A robot's arm stands on a panel of 1.5 mm aluminium, which alone would flex under it. This part goes behind the panel, opposite the arm's foot, and spreads the load. The datum is the centre of the foot.

- Four M3 screws come through the foot and the panel: 18 mm to the left and right, and 8 mm above and below. Their nuts tighten on this part.
- The foot covers 25 mm up and down by 47.5 mm across.
- The panel's stiff side flange is on the left, and its bend begins 42 mm from the datum.
- The panel ends 21 mm below the datum and 18.5 mm above it.
- The arm's moment, about the left-right axis, is 1.1 N m held and about 3 N m if it jams.
- A thousand are needed each year.

Held level, the arm pulls mostly on the upper screw, and the foot's lower edge, 20.5 mm below it, is the fulcrum: at most 1.1 N m / 0.0205 m = 54 N, and nearly three times that in a jam. A nut bearing straight on 1.5 mm sheet would flex it.

A flat plate is enough. I take 2 mm 5052-H32, which is (2 / 1.5)³ = 2.4 times as stiff in bending as the panel itself. It measures 36 mm up and down, 5.5 mm more than the foot at each edge, so the moment enters the panel over a longer base.

Across, it is 65 mm and off-centre. To the right it ends at 26 mm, just past the foot. To the left it runs to 39 mm, 3 mm short of the flange's bend, because the flange is what can carry the moment on into the hull.

It is laser cut with 3.4 mm holes and 3 mm corners, then tumbled and anodised. No fold is needed.

The part in CadQuery (millimetres):

```python
"""Backing plate. Behind the panel: with the arm's foot it pinches the sheet, and leads the arm's moment to the panel's left flange.
The origin is the foot's centre, x runs up the panel and y to the left; the nuts bear on z = 0, and the panel lies against z = -2."""

import cadquery as cq

SIDES = (-1, 1)  # right, left
PLATE = 2  # thickness
M3_HOLE = 3.4
BASE_SCREWS = [(0, s * 18) for s in SIDES] + [(i * 8, 0) for i in SIDES]  # right and left, then below and above
BACKING_BREADTH, BACKING_Y = 36, (-26, 39)  # from the middle of the arm's foot; on the left it ends 3 mm short of the flange's bend


plate = (
    cq.Workplane("XY")
    .center(0, sum(BACKING_Y) / 2)
    .rect(BACKING_BREADTH, BACKING_Y[1] - BACKING_Y[0])
    .extrude(-PLATE)
    .edges("|Z")
    .fillet(3)
)
holes = cq.Workplane("XY").pushPoints(BASE_SCREWS).circle(M3_HOLE / 2).extrude(-PLATE)

result = plate.cut(holes)
```
